Design the backbone of a ship's refrigeration gauge: it joins valve to sensing tube and carries the rest. The stem's axis is y, upward, with zero under the dial's centre; x is right, z forward (mm).

- Valve: M20 x 1.5, sealing face at y = -86, 15 to the thread's end, spigot 6 x 5, 17 mm spanner.
- Inlet: M4 restrictor, 5 long.
- Hard bronze tube, 14 (z) x 3.7, entering from the left at y = -34 and ending at x = -2.5; leaktight, and not softened by heat.
- Rubber sleeve, 21.55 bore, sealing at y = -49.5 to -43.
- Case: seat at z = -9, M5 screws at y = -9 and 13.
- Movement: seat at z = -3, M3 screws at (-5, -21.5) and (-5, 9.5); a 5 mm rivet head projects 0.45 below it at (1.3, -16.1).
- Dial: 6 mm sleeve standing at (0, -39), z = 9.2, with M3 screw.
- Loads: 2.94 MPa; 150 N backward at y = 48.
- R12, mineral oil, salt air.
- 10,000 yearly.

One 22 mm brass bar does everything, so the pressure path has no joint but the tube's. C360 turns and drills quickly, suits R12 and oil, and takes solder. Nickel protects the outside.

The bar stays round where the rubber sleeve seals. Below that, four flats make the 17 mm square.

A 3.3 mm bore runs 59 mm up from the spigot and stops 5 mm short of the shelf. A 3 mm cross hole leads to the tube's pocket. The pocket is 5 mm deep and leaves 0.075 mm all round for soft solder, which melts low enough to keep the tube hard.

Above the block, the bar is milled to a 6 mm shelf between the case and movement seats. Its weakest section, at a movement screw, sees 150 x 69.5 = 10,425 N mm. On 78 mm³ that is 134 MPa, against a yield of about 170.

Two sinks, 6.1 mm wide and 0.8 mm deep, locate the dial sleeve and clear the rivet head.

CAD program (FreeCAD, mm):

```python
"""Socket. Its axis is y, and the origin lies under the dial's centre."""

import FreeCAD as App
import Part
from FreeCAD import Vector
from math import asin, cos, degrees, radians, sin


def polar(r, angle):
    return Vector(r * cos(radians(angle)), r * sin(radians(angle)), 0)


SOLDER_GAP = 0.15
M3 = 3
M4 = 4
M5 = 5
LOW, HIGH, SWEEP = -1, 24, 270
PER_UNIT = SWEEP / (HIGH - LOW)
CASE_D = 96
STEM_Z = 15
PAD_Z = 6
CASE_SCREWS = [(0, -9), (0, 13)]
DIAL_SCREWS = [(0, 21), (0, -39)]
BAR_D, SQUARE, SQUARE_L = 22, 17, 12
THREAD_D = 20
NECK_D = 17.8
SPIGOT_D = 6
SPIGOT_Y, SEAT_Y, NECK_Y, COLLAR_Y, SQUARE_Y = -91, -86, -71, -66.5, -64.3
BORE_D, BORE_L, PORT_D = 3.3, 59, 3
FLAT_Y, BLOCK_Y, BLOCK_TOP = -43, -27, 25  # block for tube and dial
SHELF_END, SHELF_Z, SHELF_ROOT = 18, 12, 1  # shelf for the movement
SINK_D, SINK_DEPTH = 6.1, 0.8  # one sink locates the dial sleeve, one clears a pillar's rivet
POCKET_X, POCKET_DEPTH = -7.5, 5  # seat of the tube
PLUG_D = M4
PLUG_TAP = 6.1
TUBE_W = 3.7
TUBE_H = 14
TUBE_CORNER = 1.8
TUBE_R = 34
MODULE = 0.3
PINION_TEETH, WHEEL_TEETH, SECTOR_TEETH = 12, 132, 16
RATIO = WHEEL_TEETH / PINION_TEETH
ARBOR_ANGLE, FAN = -45, 180 * SECTOR_TEETH / WHEEL_TEETH
ARBOR = polar(MODULE * (PINION_TEETH + WHEEL_TEETH) / 2, ARBOR_ANGLE)
OVERRUN = 2  # kgf/cm2 of free travel beyond each end of the scale
SWING = (SWEEP / 2 + OVERRUN * PER_UNIT) / RATIO  # each way from mid scale to the stops
MOVEMENT_SCREWS = [(-5, -21.5), (-5, 9.5)]
PILLAR_D = 6
PILLAR_REACH = 14
STOP_ANGLE = FAN + SWING + degrees(asin(PILLAR_D / 2 / PILLAR_REACH))
PILLARS = [ARBOR + polar(PILLAR_REACH, ARBOR_ANGLE + 180 + side * STOP_ANGLE) for side in (-1, 1)]  # they stop the sector
DIAL_TAP = 6


def rounded_block(length, width, height, corner, radius):
    """Box with its edges along x rounded."""
    block = Part.makeBox(length, width, height, corner)
    return block.makeFillet(radius, [e for e in block.Edges if e.BoundBox.XLength > length / 2])


lead = (THREAD_D - NECK_D) / 2
points = [(0, SPIGOT_Y), (SPIGOT_D / 2, SPIGOT_Y), (SPIGOT_D / 2, SEAT_Y), (NECK_D / 2, SEAT_Y), (THREAD_D / 2, SEAT_Y + lead),
          (THREAD_D / 2, NECK_Y - lead), (NECK_D / 2, NECK_Y), (NECK_D / 2, COLLAR_Y), (BAR_D / 2, COLLAR_Y),
          (BAR_D / 2, SHELF_END), (0, SHELF_END), (0, SPIGOT_Y)]
profile = Part.Face(Part.makePolygon([Vector(x, y, 0) for x, y in points]))
socket = profile.revolve(Vector(0, 0, 0), Vector(0, 1, 0), 360)

# Flats (turn from +z about y, height over the axis, from, to): spanner square, dial seat, tube seat
for turn, height, y0, y1 in [*[(a, SQUARE / 2, SQUARE_Y, SQUARE_Y + SQUARE_L) for a in (0, 90, 180, 270)],
                             (0, BLOCK_TOP - STEM_Z, FLAT_Y, BLOCK_Y), (270, -POCKET_X, FLAT_Y, BLOCK_Y)]:
    flat = Part.makeBox(2 * BAR_D, y1 - y0, BAR_D, Vector(-BAR_D, y0, height))
    socket = socket.cut(flat.rotated(Vector(0, 0, 0), Vector(0, 1, 0), turn))

# shelf and back
for z in (SHELF_Z - STEM_Z, PAD_Z - STEM_Z - BAR_D):
    socket = socket.cut(rounded_block(2 * BAR_D, CASE_D, BAR_D, Vector(-BAR_D, BLOCK_Y, z), SHELF_ROOT))

pocket_w, pocket_h = TUBE_W + SOLDER_GAP, TUBE_H + SOLDER_GAP
socket = socket.cut(rounded_block(POCKET_DEPTH, pocket_w, pocket_h,
                                  Vector(POCKET_X, -TUBE_R - pocket_w / 2, -pocket_h / 2),
                                  TUBE_CORNER + SOLDER_GAP / 2))

socket = socket.cut(Part.makeCylinder(BORE_D / 2, BORE_L, Vector(0, SPIGOT_Y, 0), Vector(0, 1, 0)))
socket = socket.cut(Part.makeCylinder(PLUG_D / 2, PLUG_TAP, Vector(0, SPIGOT_Y, 0), Vector(0, 1, 0)))
socket = socket.cut(Part.makeCylinder(PORT_D / 2, -POCKET_X, Vector(0, -TUBE_R, 0), Vector(-1, 0, 0)))

for x, y in CASE_SCREWS:
    socket = socket.cut(Part.makeCylinder(M5 / 2, 2 * BAR_D, Vector(x, y, -BAR_D)))
for x, y in MOVEMENT_SCREWS:
    socket = socket.cut(Part.makeCylinder(M3 / 2, 2 * BAR_D, Vector(x, y, -BAR_D)))

down = Vector(0, 0, -1)
dial_screw = Vector(*DIAL_SCREWS[1], BLOCK_TOP - STEM_Z)
socket = socket.cut(Part.makeCylinder(M3 / 2, DIAL_TAP, dial_screw, down))
for place in (dial_screw, PILLARS[1] + Vector(0, 0, SHELF_Z - STEM_Z)):
    socket = socket.cut(Part.makeCylinder(SINK_D / 2, SINK_DEPTH, place, down))

result = socket.removeSplitter()
Part.show(result)
```
